A servo on a robot's slide sits in a box that is open on top, below and on its left side, and one piece should close the top and the left. From the box's upper front left corner, the box runs 102 mm to the right, 261 mm back and 192 mm down. At that corner its front wall and lip are cut back 2 mm to the right and 9 mm down, which leaves room for the inside of a bend. M4 threads lie 26 and 84 mm to the right, in a front lip 12 mm back and in the top edge of the 15 mm thick rear plate 253.5 mm back. From 61 mm down, that rear plate runs on to the left, out of the box. Cables cross the left side 185 mm back and 84 mm down, through a 32 mm grommet; a neighbouring plate stands 24 mm off. The slide accelerates at 20 m/s². 200 a year.

Two open sides that share an edge call for an L, folded once from 2 mm DC01, laser-cut and powder coated. The top lies on the front lip and the rear plate and takes all four screws, in 4.5 mm holes. The side hangs from the bend, so no screw has to be reached in the 22 mm gap that is left beside it.

The top runs the full 261 mm back. The side stops at 240 mm, 6 mm before the rear plate, because that plate sticks out to the left lower down and a longer side would strike it.

The hanging side weighs about 0.7 kg, so the slide's acceleration puts some 15 N on it, spread along the 240 mm bend.

The grommet hole is a closed 32 mm circle in the side. The cables are therefore threaded through the lid before it goes on.

The part in build123d (millimetres):

```python
"""Motor box lid."""

from collections import namedtuple
from build123d import *

UP = (0, 0, 1)
LEFT = (-1, 0, 0)
RIGHT = (1, 0, 0)
BACK = (0, 1, 0)
CUT = Mode.SUBTRACT
THIN = 2
THICK = 3
CLEARANCE = {3: 3.4, 4: 4.5, 5: 5.5, 6: 6.6, 8: 9, 10: 11, 12: 13.5}
PLATE_T = 15
SIDE_PLATE_Y = (378, 636)
SIDE_CABLE_HOLE = (560, 772)
MOTOR_BOX_X, MOTOR_BOX_Y, MOTOR_BOX_Z = (292, 394), 375, (664, 856)
MOTOR_LID_HOLES_X = (318, 376)
GROMMET_HOLE = 32


def middle(ends):
    return (ends[0] + ends[-1]) / 2


def extent(ends):
    return ends[-1] - ends[0]


def frame(origin, z=UP, x=None):
    """A place whose z axis points the given way."""
    return Plane(origin, x_dir=x or (BACK if abs(z[0]) == 1 else RIGHT), z_dir=z).location


def spots(xs, ys, zs):
    """Every combination of the given coordinates."""
    xs, ys, zs = (v if isinstance(v, (tuple, list)) else (v,) for v in (xs, ys, zs))
    return [(x, y, z) for x in xs for y in ys for z in zs]


MOTOR_LID_AT = Pos(MOTOR_BOX_X[0], MOTOR_BOX_Y, MOTOR_BOX_Z[1])
MOTOR_LID_GROMMET_AT = frame((MOTOR_BOX_X[0] - THIN, *SIDE_CABLE_HOLE), LEFT)
Screws = namedtuple("Screws", "head d length grip places clinch")


def screws(head, d, length, grip, out, points, on=(Pos(),), clinch=0):
    """Screws that enter their threads at the points of each place in on; the heads stand grip further out. clinch: they enter sheet so thick, with a nut in its far face."""
    return Screws(head, d, length, grip, [at * frame(p, out) for at in on for p in points], clinch)


MOTOR_LID_SCREWS = [screws("Button", 4, 8, THIN, UP, spots(MOTOR_LID_HOLES_X, y, MOTOR_BOX_Z[1]), clinch=t) for y, t in ((MOTOR_BOX_Y + 12, THICK), (SIDE_PLATE_Y[1] - PLATE_T / 2, 0))]


def block(xs, ys, zs, mode=Mode.ADD):
    with Locations((middle(xs), middle(ys), middle(zs))):
        Box(abs(extent(xs)), abs(extent(ys)), abs(extent(zs)), mode=mode)


def rod(d, zs, on=(Pos(),), mode=Mode.ADD):
    """A cylinder along z of each place."""
    with Locations(*(at * Pos(0, 0, middle(zs)) for at in on)):
        Cylinder(d / 2, abs(extent(zs)), mode=mode)


def folded(plane, corners, t, depth, radii=None):
    """Sheet bent at right angles, left of the line through the corners; inner radii are one thickness unless given."""
    lefts = [(Vector(b) - Vector(a)).normalized().rotate(Axis.Z, 90) * t for a, b in zip(corners, corners[1:])]
    near = [Vector(c) for c in corners]
    far = [c + a + b for c, a, b in zip(near, [Vector(), *lefts], [*lefts, Vector()])]
    with BuildSketch(plane.offset(depth[0])) as section:
        Polygon(*near, *far[::-1], align=None)
        for k in range(1, len(corners) - 1):
            inner, outer = (far[k], near[k]) if lefts[k - 1].cross(lefts[k]).Z > 0 else (near[k], far[k])
            radius = radii[k - 1] if radii else t
            fillet(section.vertices().sort_by_distance(inner)[0], radius)
            fillet(section.vertices().sort_by_distance(outer)[0], radius + t)
    extrude(section.sketch, extent(depth), dir=plane.z_dir)


def bore(at, places, d, zs):
    """Holes at places of the product, in the piece that stands at at."""
    rod(d, zs, [at.inverse() * place for place in places], CUT)


def clearance(at, *patterns):
    for s in patterns:
        bore(at, s.places, CLEARANCE[s.d], (0, s.grip))


length, height = SIDE_PLATE_Y[1] - MOTOR_BOX_Y, extent(MOTOR_BOX_Z)
with BuildPart() as lid:
    folded(Plane.XZ, [(0, -height), (0, 0), (extent(MOTOR_BOX_X), 0)], THIN, (PLATE_T + 6 - length, 0))
    block((2 * THIN, extent(MOTOR_BOX_X)), (0, length), (0, THIN))
    bore(MOTOR_LID_AT, [MOTOR_LID_GROMMET_AT], GROMMET_HOLE, (-THIN, 0))
    clearance(MOTOR_LID_AT, *MOTOR_LID_SCREWS)

result = lid.part
```
